Background: a hollow pod at the left temple holds a microphone and soldered leads. It is open on the side away from the head, and this part closes it for good.

Lengths run forward from the arm's end, heights from the band's lower edge.
- The pod's rim follows an arc of radius 45 mm that turns toward the head; its crest is 4 mm along.
- The rim spans these heights: 4.0 to 10.5 at 0; 3.9 to 11.1 at 4; 1.7 to 10.5 at 12; 0.2 to 8.0 at 20; 0.1 to 5.5 at 27; 1.0 to 2.4 at 32.6.
- The pod is PC-ABS. Its walls are 1.0 mm, hollow from 5 to 28. From 16 on, the top wall is 2.4 thick.
- A tenon, 3.2 high and centred at 7.25 at the arm's end, rises forward by 3°. It lies in the first 7 mm and stands 0.15 past the rim.
- The soft arm ends flush, 1.5 mm proud of the rim.
- Sweat must stay out.
- 30,000 a year.

The rim fixes the outline, so the free choices are the bulge, the wall and the joint. The lid starts 1.5 mm proud, flush with the arm, swells to 2.3 mm and thins out to the nose. Hollowed to a wall of about 1.1 mm, it gives the leads a little more room.

It is glued, since it never has to open and the glue also seals. A lip 0.8 mm high enters the pod with 0.1 mm of play and lines the two parts up. The lip starts just forward of the tenon and is cut away where the pod's top wall is thick, or the lid wouldn't close.

A shallow pocket at the rear clears the tenon, which stands past the rim. It is open toward the arm, so glue must also fill the 0.2 mm left over the tenon, or sweat gets in there.

PC-ABS, injection-moulded, takes a glossy face and bonds well to a pod of the same plastic. The hollow's ends need draft, so that the lid leaves the mould without slides. They lean 1°, which makes the hollow about 0.03 mm longer at its mouth than at its floor at each end. Leaned the other way, it would catch on the mould's core by as much.

CAD program (CadQuery, mm):

```python
"""Left pod lid."""

from math import asin, cos, degrees, hypot, radians, sin, sqrt, tan
import cadquery as cq

LEAN, BEVEL, CREASE = 3, 20, 0.15  # top and bottom fall away from a crease just outside the seam
WALL = 1.0
LIP = 0.8
LIP_HIGH = 0.8
PLAY = 0.1
DRAFT = 1
LAND = 0.3
END = 48
ARM_BENDS, ARM_STRAIGHT = ((38, 30), (235, 90 - END - 30)), 2  # radius and angle
ARM_END = (4, 10.5, 3.8, 1.4, 2.1, 0.1)
CORE_W = 2.5
CORE_H = 3.2
ROOT_Z = 3.7
TENON_Y = CREASE - CORE_W / 2
TENON_L = 7
R_POD, POD_WIDEST, NOSE_ROUND = 45, 4, 0.5
POD_ROWS = {0: ARM_END, 4: (3.9, 11.1, 5.3, 1.5, 2.2, 0.11), 8: (2.9, 11.2, 7, 1.7, 2.5, 0.13),
            12: (1.7, 10.5, 8.6, 2, 2.6, 0.14), 16: (0.7, 9.3, 9.7, 2.2, 2.6, 0.14), 20: (0.2, 8, 10, 2.2, 2.4, 0.12),
            24: (0, 6.6, 9.2, 2, 2, 0.1), 27: (0.1, 5.5, 7.8, 1.8, 1.8, 0.1), 29.5: (0.3, 4.4, 6.2, 1.5, 1.5, 0.1),
            31.3: (0.6, 3.4, 4.4, 1.2, 1.3, 0.1), 32.6: (1, 2.4, 2.2, 0.9, 0.8, 0.1)}
POD_CENTRE = -sqrt(R_POD ** 2 - POD_WIDEST ** 2)
POD_ROOM, LID_ROOM, POD_WALL, LID_WALL, CEILING = (5, 28.2), (8, 25), 1.1, 1.1, 2.4
DECK_AT, DECK_TILT = 20, 18
COVER_Y = -0.8
COVER_L = 8
STEM_Y = -4.2


def flank(depth, z0, z1, corner, crown, lean):
    """One side of a section, from the top crease round to the bottom one."""
    mid = (z0 + z1) / 2
    reach = depth - crown * (z1 - mid) * depth / abs(depth)
    crease, knee, belly = (0, z1), (reach, z1 - abs(reach) * tan(radians(lean))), (depth, mid)
    a, b = (between(knee, p, min(corner / hypot(p[0] - knee[0], p[1] - knee[1]), 0.8)) for p in (crease, belly))
    low = [(y, 2 * mid - z) for y, z in (b, knee, a, crease)]
    return [crease, a, knee, b, belly, *low]


def section(plane, row, tall=0, deep=0, shift=0):
    """A row's outline, drawn in by tall at top and bottom and by deep at its faces; shift moves the crease."""
    z0, z1, inner, outer, corner, crown = row
    shape = (z0 + tall, z1 - tall, corner - deep / 2, crown)
    down = flank(deep - inner - shift, *shape, LEAN)
    up = flank(outer - deep - shift, *shape, BEVEL)[::-1]
    outline = plane.center(CREASE + shift, 0).moveTo(*down[0])
    for side in (down, up):
        outline = (
            outline.lineTo(*side[1])
            .bezier(side[1:4])
            .bezier(side[3:6])
            .bezier(side[5:8])
            .lineTo(*side[8])
        )
    return outline.wire().val()


def between(a, b, share):
    return tuple(u + (v - u) * share for u, v in zip(a, b))


def arm_length():
    """How far the arm's core, whose front end is the tenon, runs back from the pod to the band's rear housing as it lies flat."""
    (shoulder, first), (sweep, second) = ARM_BENDS
    a, b, c = radians(END), radians(END + first), radians(END + first + second)
    return shoulder * (cos(a) - cos(b)) + ARM_STRAIGHT * sin(b) + sweep * (cos(b) - cos(c))


POD_Z = sum(ARM_END[:2]) / 2
RISE = degrees(asin((POD_Z - ROOT_Z) / arm_length()))


def pod_row(s):
    a, b = next((a, b) for a, b in zip(POD_ROWS, list(POD_ROWS)[1:]) if s <= b)
    return between(POD_ROWS[a], POD_ROWS[b], (s - a) / (b - a))


def seam_x(s):
    return POD_CENTRE + sqrt(R_POD ** 2 - (s - POD_WIDEST) ** 2)


def pod_body(tall=0, deep=0, shift=0, span=None, draft=0):
    """The pod and its lid as one. A room runs over span; a positive draft leans its ends so that it is longer toward the outside."""
    steps = [span[0], *(s for s in POD_ROWS if span[0] + 1.5 < s < span[1] - 1.5), span[1]] if span else list(POD_ROWS)
    turns = [draft, *[0] * (len(steps) - 2), -draft]
    wires = []
    for s, turn in zip(steps, turns):
        plane = cq.Workplane("XZ", origin=(seam_x(s), -s, 0)).transformed(rotate=(0, turn, 0))
        wires.append(section(plane, pod_row(s), tall, deep, shift))
    body = cq.Workplane(obj=cq.Solid.makeLoft(wires))
    return body if span else body.faces("<Y").edges().fillet(NOSE_ROUND)


def pod_inside(back=0):
    plane = cq.Plane(origin=(POD_CENTRE, -POD_WIDEST, -30), xDir=(-1, 0, 0), normal=(0, 0, 1))
    return cq.Workplane(plane).circle(R_POD - back).extrude(80)


def pod_seat():
    x0, x1 = TENON_Y - CORE_W / 2 - PLAY, CREASE + 2 * PLAY
    return (
        cq.Workplane("XY", origin=(x0, -TENON_L - PLAY, 0))
        .box(x1 - x0, 2 * TENON_L + PLAY, CORE_H + 2 * PLAY, centered=(False, False, True))
        .rotate((0, 0, 0), (1, 0, 0), -RISE)
        .translate((0, 0, POD_Z))
    )


def ceiling(more=0):
    """The pod's thick top wall, enlarged by more; the lip is cut away there."""
    return (
        cq.Workplane(cq.Plane(origin=(0, STEM_Y, 0.15), xDir=(0, 0, 1), normal=(-1, 0, 0)))
        .rect(2 * (CEILING + more), 2 * (COVER_Y + COVER_L / 2 + 2 * LAND - STEM_Y + more))
        .extrude(18, taper=-DRAFT)
        .rotate((0, 0, 0), (1, 0, 0), DECK_TILT)
        .translate((0, -DECK_AT, POD_ROWS[DECK_AT][1]))
    )


def make_pod_lid():
    lip = (
        pod_body(WALL + PLAY, POD_WALL + PLAY, 0, (TENON_L + 0.3, POD_ROOM[1] - 0.2))
        .cut(pod_inside(LIP_HIGH))
        .cut(ceiling(2 * LAND).intersect(pod_inside()))
    )
    room = pod_body(WALL + PLAY + LIP, LID_WALL, -LIP_HIGH - 3 * CREASE, LID_ROOM, -DRAFT)  # longer toward its mouth, to leave the mould
    return pod_body().cut(pod_inside()).union(lip).cut(room).cut(pod_seat())


result = make_pod_lid().mirror("YZ")
```
